- Where: on a cart's wheel shaft, between the outer taper roller bearing and the shaft's collar.
- Datum: the collar's face. The shaft is 50 mm in diameter up to it, and the collar 70. An R4 fillet in the corner keeps the shaft from cracking there, and must not be touched.
- The bearing's inner ring (50 bore, back face about 68 across) must sit square, 6 mm from the datum. Its own corner is too sharp for the fillet.
- The housing bore around it is 90 mm.
- Thrust: about 10 kN at worst, as the tapered rollers turn part of the wheel's load into thrust. All these parts turn together.
- Greased and sealed.
- Need: 80 a year.

The bearing must seat square although a large fillet fills its corner, so a plain ring bridges the fillet. It is turned from C45 hollow bar.

The thickness is the 6 mm asked. Both faces are ground, because any wedge would tilt the bearing. The bore is 50.1, which slides over the shaft; the bearing is centred by its own seat.

On the collar's side the bore has a 5 mm chamfer. It passes the R4 fillet with about 1.9 mm to spare at the middle of the curve and 0.7 mm at the curve's ends. If chamfer and fillet are each 0.5 mm off, as general tolerances allow, both come to 4.5 mm and the ring still lies flat on the collar. A 4 mm chamfer would have only 0.05 mm at the curve's ends, and none where the ring rests on the shaft. With the same errors the ring would ride on the fillet, stand about 0.3 mm off the collar and could tilt the bearing. The outside is 68 mm: it backs the whole inner ring and stays inside the 70 collar.

That leaves a contact band from 60 to 68 mm in diameter on the collar, about 800 mm², so 10 kN of thrust presses with about 13 MPa. Blackening is enough in grease.

The part in FreeCAD (millimetres):

```python
"""Backing ring. The bearing's side is z = 0; the collar's face, the datum, is z = 6."""

import FreeCAD as App
import Part
from FreeCAD import Vector

SHAFT_D = 50
COLLAR_FILLET = 4
BACKING_D = 68
BACKING_T = 6
BACKING_CHAMFER = COLLAR_FILLET + 1  # clears the fillet even if both are 0.5 off

bore_r = (SHAFT_D + 0.1) / 2

piece = Part.makeCylinder(BACKING_D / 2, BACKING_T).cut(Part.makeCylinder(bore_r, BACKING_T))

bore_rim = [
    e for e in piece.Edges
    if isinstance(e.Curve, Part.Circle)
    and abs(e.Curve.Radius - bore_r) < 1e-4
    and abs(e.Curve.Center.z - BACKING_T) < 1e-4
]
piece = piece.makeChamfer(BACKING_CHAMFER, bore_rim)

result = piece
Part.show(result)
```
